On this robot hand the thumb stands on a base that swings against the palm and is then locked. You design the base's outer plate.

Let x run along the swing axis, y away from it towards the thumb, and z = 0 lie in the middle of a 2 mm rubber layer under your plate. The axis is at y = 0, z = −4.5. A rigid frame below the rubber will be drilled to suit you.

An actuator case, 34.5 × 15 mm, passes through to z = 8; it is centred at (33, 17) and turned 22°. The thumb's first joint is at (76.6, 37.6), heading 18°. Its elastic strip is 17 mm wide and reaches 8.5 mm back under your plate, where it must be held. The thumb's line pulls 45 N.

At its flattest the base stands 28° to the palm. There your plate must stop squarely against the upright edge of the palm's back plate, beside the axis. That edge lies 0.2 mm to the palm's side of the axis and is upright from 5.5 to 8 mm above it. Five a year, indoors.

Posts on one side and an angled edge make this a print: ABS, outer face down, 3 mm thick.

The edge beside the palm reaches 4.1 mm past the swing axis, to cover the seam. Its lower 2 mm are undercut at 28°, so at the flattest setting that face stands parallel to the palm's edge, 0.1 mm from it as drawn, and meets it over 1.7 mm of its height, not on a corner. On top, the last 3 mm slope down at 12° to blend the plate into the seam. Face down, so flat a slope would hang over the bed and sag, so the plate is printed without it and the slope, 0.6 mm deep at the edge, is filed afterwards.

Six 2.4 mm pegs, glued into the frame, fix it, together with cement on both faces of the rubber layer. Two pass through the thumb's strip, 4.9 mm behind the joint, so the strip is pinned between plate and frame. The other four are 1 mm longer and reach deeper into their glue. The opening for the actuator has 0.4 mm of play in length and width, and the front edge ends 0.25 mm short of the joint's axis.

CAD program (build123d, mm):

```python
"""Thumb base back."""

from functools import cache
from build123d import *

THUMB_FOLD = 28
PLAY = 0.2
CORE_T = 2
BACK_T = 3
FRAME_Z = -13.5
CORE_Z, BACK_Z = CORE_T / 2, CORE_T / 2 + BACK_T
SEAM = 0.25
BRIDGE = 7
PEG_D = 2.4
PEG_EDGE = 2.75
PEG_END, FRAME_PEG_END = -2.8, -3.8                       # the frame is cut away at a slant under the joint; elsewhere pegs reach deeper into their glue
FINGER = dict(width=18.5, curl=8, bevel=45, bridge=BRIDGE, pad=-7, peg=4.3, pin=(5.4, -3.2))
THUMB = dict(width=17, curl=13, bevel=50, bridge=8.5, pad=-6.5, peg=4.9, pin=(6.7, -3.5))
DIGITS = {   # first joint (x, y, heading), actuator (x, y, heading), heading of its flat lead, segments
    "index": ((115.5, 21.2, 1), (69.5, 11.7, 9), 20, ("Index", "Second", "Tip")),
    "middle": ((116.8, -1.2, -3), (70.2, -4.9, 5), 32, ("Middle", "Long second", "Tip")),
    "ring": ((115, -23.5, -9), (66.5, -22.1, -1.5), 10, ("Ring", "Second", "Tip")),
    "little": ((110.5, -46.7, -14), (63.5, -39.7, -7.5), 15, ("Little", "Little", "Little tip")),
    "thumb": ((76.6, 37.6, 18), (33, 17, 22), 13, ("Thumb", "Thumb tip")),
}
THUMB_PEGS = [(66, 22), (40, 4.6), (54, 9), (40, 31)]     # the first and the last locate
ACT_L = 34.5
ACT_W = 15
ACT_H = 21.5
ACT_TOP = FRAME_Z + ACT_H
CUT = Mode.SUBTRACT


def flat(x, y, heading):
    return Pos(x, y) * Rot(0, 0, heading)


def point(at, *p):
    return (at * Pos(*p)).position


def block(x0, x1, y0, y1, z0, z1):
    return Solid.make_box(abs(x1 - x0), abs(y1 - y0), abs(z1 - z0), Plane((min(x0, x1), min(y0, y1), min(z0, z1))))


def turned(*profile):
    """A solid of revolution about z through (diameter, z) points."""
    with BuildPart() as part:
        with BuildSketch(Plane.XZ):
            Polygon(*[(d / 2, z) for d, z in profile], align=None)
        revolve(axis=Axis.Z)
    return part.part


def style(segment):
    return THUMB if segment.startswith("Thumb") else FINGER


def joint_pegs(sizes, x):
    return [(x, side * (sizes["width"] / 2 - PEG_EDGE)) for side in (-1, 1)]


@cache
def peg(end=PEG_END):
    return turned((0, CORE_Z), (PEG_D, CORE_Z), (PEG_D, end + 0.3), (PEG_D - 0.6, end), (0, end))


def knuckle(digit):
    return flat(*DIGITS[digit][0])


def actuator(digit):
    return flat(*DIGITS[digit][1])


def xy(at, x, y):
    return tuple(point(at, x, y))[:2]


def knuckle_pegs(digit):
    sizes = style(DIGITS[digit][3][0])
    return [xy(knuckle(digit), *p) for p in joint_pegs(sizes, -sizes["peg"])]


def case_opening():
    """Most of the play lies behind: the tendon draws a case against the wall towards its knuckle, so its pull never crosses the opening."""
    with BuildSketch() as opening:
        with Locations((-PLAY / 2, 0)):
            Rectangle(ACT_L + 2 * PLAY, ACT_W + 2 * PLAY)
    return opening.sketch


THUMB_HEEL = (1, 4)
THUMB_CORNER = (15.5, 25)
THUMB_WEB = (65.5, 2.5)
THUMB_BLEND_L, THUMB_BLEND_W, THUMB_BLEND_ANGLE = 60, 3, 12


def thumb_plan(edge, short):
    """The thumb base: x along its hinge, y away from it. edge: how near this layer comes to the hinge."""
    half, at = THUMB["width"] / 2, knuckle("thumb")
    lobe = [(THUMB_WEB[0] + 1.3 * (THUMB_WEB[1] - edge), edge)]
    with BuildSketch() as plan:
        Polygon((THUMB_HEEL[0], edge), *lobe, THUMB_WEB, xy(at, -10, -half), xy(at, -short, -half), xy(at, -short, half), THUMB_CORNER, THUMB_HEEL, align=None)
        fillet(plan.vertices().sort_by(Axis.Y)[-1], 1.5)
    return plan.sketch


def thumb_opening():
    return actuator("thumb") * case_opening()


edge = -4.1
with BuildPart() as part:
    extrude(Pos(0, 0, CORE_Z) * thumb_plan(edge, SEAM), amount=BACK_T, dir=(0, 0, 1))
    chamfer(part.faces().sort_by(Axis.Z)[-1].edges(), 0.5)
    with Locations(Pos(0, edge, BACK_Z - 1) * Rot(THUMB_FOLD, 0, 0)):   # undercut: it stops against the palm's edge
        add(block(0, 80, -5, 0, -5, 0), mode=CUT)
    with Locations(Pos(0, edge + THUMB_BLEND_W, BACK_Z) * Rot(THUMB_BLEND_ANGLE, 0, 0)):   # the blend along the seam, filed by hand: leave this cut out of the model for the printer
        add(block(0, THUMB_BLEND_L, -5, 0, 0, 5), mode=CUT)
    extrude(thumb_opening(), amount=ACT_TOP, mode=CUT)
    with Locations(*THUMB_PEGS):
        add(peg(FRAME_PEG_END))
    with Locations(*knuckle_pegs("thumb")):
        add(peg())

result = part.part
```
